The frame of an oven's conveyor needs a member across each end. It joins the side rails, supports one edge of a crumb pan and carries a removable food tray.

Datum: the member's outer face, at the level of the crumb pan's underside.
- Rails: 475 mm apart over their outer faces, standing from 22 to 60 mm up. They end 2 mm inside the datum face and are welded on.
- Crumb pan: it slides out to the front. Its edge is 4 mm inside the datum face.
- Tray: it hooks over the top edge, which must be 53.8 mm up and no more than 3.2 mm thick. Its heels press on the outer face 5 mm up.
- Load: 30 N at the tray's lip, 298 mm out.

Grease, crumbs and frequent washing. Two per oven, 3,000 a year.

The load's lever sets the force: 30 N × 298 mm over the 48 mm between hook and heels is about 190 N, pulling outward at the top edge and pushing inward below.

- **Section:** an angle, with an upright web for the tray and a ledge at its foot for the pan. Both ends of the ledge are open, so the pan slides straight out and crumbs can be wiped off.
- **Ledge:** 16 mm deep, which puts 12 mm under the pan's edge. It also stiffens the web near the heels.
- **Web:** its top edge is at 53.8 mm, where the hook needs it.
- **Thickness:** 2 mm, stiffer than the oven's thin skins would be and still free in the 3.2 mm hook.
- **Length:** 475 mm, so it covers both rails' ends for welding.

It is 304 stainless for the washing, laser cut with one bend. How far the top edge gives under the hook is to be tested.

The model, in CadQuery:

```python
"""End channel."""

import cadquery as cq

T = 1.2
THICK = 2
FRAME_W = 475
LEDGE_Z = 235
LEDGE = 16
TRAY_Z = 290

top = TRAY_Z - T - LEDGE_Z

# A folded strip, bent to an inside radius of THICK
result = (
    cq.Workplane("XZ")
    .workplane(offset=-FRAME_W / 2)
    .moveTo(-LEDGE, -THICK)
    .lineTo(-2 * THICK, -THICK)
    .tangentArcPoint((0, THICK), relative=False)
    .lineTo(0, top)
    .lineTo(-THICK, top)
    .lineTo(-THICK, THICK)
    .tangentArcPoint((-2 * THICK, 0), relative=False)
    .lineTo(-LEDGE, 0)
    .close()
    .extrude(FRAME_W)
)
```
